A plastic latch lever is fixed inside a steel slide member, and the other side of that member lies flat against a server chassis. This part joins the two for good.
- Steel: 1.2 mm thick, 3.6 mm hole, countersunk at 90° to 5.3 mm on the chassis side. Nothing may stand proud there.
- Lever: a boss 3.8 mm thick with a 3.6 mm hole, lying on the steel.
- Above the boss there is 1.65 mm before a passing part.
- The lever's spring arm runs beside the hole, 3.7 mm from the axis, and must stay free.
- Load: 250 N across the axis when the slide hits its stop.
- The boss is glass-filled nylon and must not be crushed in assembly.
- Indoors; 40,000 a year.

A cold-headed rivet in soft C10C wire, zinc plated, is the cheapest permanent joint here. The head goes on the plastic side, where there is room, and the tail is flared into the steel, so the setting force spreads the tail in metal and not in nylon.

The grip is 1.2 + 3.8 = 5.0 mm. The shank is 3.5 mm, and 250 N shears it at 26 MPa.

The head is 5.6 mm across, which leaves 0.9 to the spring arm. It is 1.1 high, which leaves 0.55 above it.

The tail has a 2 mm bore, so it flares with little force and fills the countersink flush at 5.3 mm. The bore is only 1.0 deep. It ends 0.2 mm short of the joint between steel and plastic, so the section in shear is solid.

The model shows the rivet as set. It is headed with a straight 3.5 mm shank, 5.28 mm long under the head, and a bore 1.28 deep; the 0.28 beyond the grip fills the flare.

The model, in FreeCAD:

```python
"""Lever rivet as set, with its flared tail at z = 0."""

import FreeCAD as App
import Part
from FreeCAD import Vector

T, R = 1.2, 0.6  # the steel's thickness; half of R rounds the head's edge
RIVET_D = 3.5
RIVET_HOLE = 3.6
RIVET_FLARE = 5.3
RIVET_HEAD, RIVET_HEAD_H, RIVET_BORE, RIVET_BORE_H = 5.6, 1.1, 2, 1
BOSS_T = 3.8

grip, sink = T + BOSS_T, (RIVET_FLARE - RIVET_HOLE) / 2
flare_h = (RIVET_FLARE - RIVET_D) / 2

head = Part.makeCylinder(RIVET_HEAD / 2, RIVET_HEAD_H, Vector(0, 0, grip))
rim = [e for e in head.Edges
       if isinstance(e.Curve, Part.Circle) and e.Curve.Center.z > grip + RIVET_HEAD_H / 2]
head = head.makeFillet(R / 2, rim)

shank = Part.makeCylinder(RIVET_D / 2, grip - flare_h, Vector(0, 0, flare_h))
flare = Part.makeCone(RIVET_FLARE / 2, RIVET_D / 2, flare_h)
bore = Part.makeCone(RIVET_BORE / 2 + sink, RIVET_BORE / 2, RIVET_BORE_H)

rivet = shank.multiFuse([flare, head]).cut(bore).removeSplitter()

result = rivet
Part.show(result)
```
